A round motor cover closes on a flat shield, and this piece keeps dust and oil mist out of the joint. Feet on the cover hold its edge 0.8 mm off the shield. That edge is a flat ring from 82 to 86 mm diameter. Outside it the shield has a rim of 87 mm inside diameter. The feet lie inside, out to 78 mm. Everything is concentric with the motor's axis.

The joint can reach 110 °C and is opened rarely. The gasket is laid in by hand before the cover goes on. The need is 10,000 a year.

Silicone stands 110 °C with ease. A flat ring can be cut from sheet on a steel-rule die, which costs little at this volume.

Sheet of 1 mm in a 0.8 mm gap is squeezed by a fifth. That is enough to follow a cast edge, and the feet prevent any more.

The outside is 86.8 mm, so the shield's rim centres the ring with 0.1 mm to spare all round and nobody has to align it. The inside is 80.6 mm. This leaves 1.3 mm to the feet and lets the ring stand 0.7 mm inside the cover's edge, so the whole 2 mm of edge bears on rubber even if the cover sits a little off centre.

The model, in CadQuery:

```python
"""Gasket."""

import cadquery as cq

GASKET_OD = 86.8
GASKET_ID = 80.6
GASKET_T = 1

result = (
    cq.Workplane("XY")
    .circle(GASKET_OD / 2)
    .circle(GASKET_ID / 2)
    .extrude(GASKET_T)
)
```
